A camera board stands upright at the nose of a rover and looks forward. The board is 25 by 24 mm, with M2 holes on 21 by 12.5 mm; its lens block, 8 mm square, is centred between the upper two holes and must sit at least 15 mm above the deck. The mount stands on the deck's top face. Below that, 3 mm of deck and 3 mm of base plate are open to it: the base has two slots, 5.3 by 3.25 mm, with their outer ends 22.6 mm from the centre line, and the deck's notches are larger. Pupils fit it without tools. It must not rattle, since that shakes the picture, and it must take a 10 N push at its top. Sheets vary by 0.15 mm. We need 2,000 a year.

Fitting without tools and without rattle suggests snap legs that stay loaded. The plate is laser-cut from 3 mm cast acrylic, 47 mm wide and 26.6 mm high, with the lens 17.2 mm above the deck in an 8.5 mm window.

Two legs, 4 mm wide, hook under the base with 0.9 mm barbs. Slots beside them run 15.8 mm up into the plate, so each leg can spring inwards by the 0.8 mm it needs, at about 37 MPa for a moment.

Above each barb a wedge bears on the slot's lower edge and keeps the leg bent by 0.25 mm. That is about 5 N a leg, and it draws the plate down onto the deck. The wedge has enough length to stay in contact over the sheets' range.

A 10 N push at the top bends both legs over 29.6 mm: 296 / 12 = 25 MPa, or about 35 with the preload, where acrylic breaks near 70. Feet widen the base to 51 mm, with a round relief in each corner.

The model, in CadQuery:

```python
"""Camera plate. Stands on the deck at y = 0; its two legs, drawn unbent, spring inward and hook under the base."""

import cadquery as cq

SHEET = 3.0
M2_CLEAR = 2.4
PLATE_W, PLATE_H, PLATE_CHAMFER = 47.0, 26.6, 5.0
FOOT_X, FOOT_H = 25.5, 3.0
FOOT_RELIEF = 0.5  # rounds the corner between foot and leg
LEG_X = (18.5, 22.5)  # the legs bear a collision at top speed three times over, but only 15 N of a hand at the plate's top
LEG_PLAY = 0.1
BARB, HOOK_H = 0.9, 1.9
LEG_PRELOAD, WEDGE_SLOPE, WEDGE_RESERVE = 0.25, 0.5, 0.4  # the leg is bent 0.1 on the thinnest sheet and 0.4 on the thickest
SLOT_W, SLOT_TOP = 4.8, 15.8
LENS_Z, LENS_WINDOW = 17.2, 8.5
CAMERA_PITCH = (21.0, 12.5)
CAMERA_HOLES = [(s * CAMERA_PITCH[0] / 2, z) for z in (0, -CAMERA_PITCH[1]) for s in (1, -1)]


def both_halves(half):
    return half + [(-x, y, r) for x, y, r in reversed(half) if x]


def rounded(corners):
    """A sheet with its outline through corners (x, y, radius)."""
    sheet = cq.Workplane("XY").polyline([(x, y) for x, y, _ in corners]).close().extrude(SHEET)
    for x, y, radius in corners:
        if radius:
            sheet = sheet.edges(cq.selectors.NearestToPointSelector((x, y, SHEET / 2))).fillet(radius)
    return sheet


edge, (inner, outer), catch = PLATE_W / 2, LEG_X, -2 * SHEET
ledge, swell = catch - WEDGE_RESERVE, LEG_PLAY + LEG_PRELOAD
half = [(inner - SLOT_W, 0, 1), (inner - SLOT_W, SLOT_TOP - SLOT_W / 2, 0), (inner, SLOT_TOP - SLOT_W / 2, 0), (inner, catch + 0.2, 1),
        (inner + 2, catch - HOOK_H, 2), (outer, catch - HOOK_H, 0), (outer + BARB, ledge - 0.15, 0), (outer + BARB, ledge, 0),
        (outer + swell + WEDGE_RESERVE * WEDGE_SLOPE, ledge, 0), (outer, catch + swell / WEDGE_SLOPE, 0), (outer, 0, 0), (FOOT_X, 0, 0.8), (FOOT_X, FOOT_H, 1.5),
        (edge, FOOT_H, 0), (edge, PLATE_H - PLATE_CHAMFER, 1.5), (edge - PLATE_CHAMFER, PLATE_H, 1.5)]
plate = (
    rounded(both_halves(half))
    .pushPoints([(s * (inner - SLOT_W / 2), SLOT_TOP - SLOT_W / 2) for s in (1, -1)])
    .circle(SLOT_W / 2)
    .cutThruAll()
    .pushPoints([(s * (outer + FOOT_RELIEF), 0) for s in (1, -1)])
    .circle(FOOT_RELIEF)
    .cutThruAll()
    .pushPoints([(0, LENS_Z)])
    .rect(LENS_WINDOW, LENS_WINDOW)
    .cutThruAll()
    .pushPoints([(x, LENS_Z + z) for x, z in CAMERA_HOLES])
    .circle(M2_CLEAR / 2)
    .cutThruAll()
)

result = plate
```
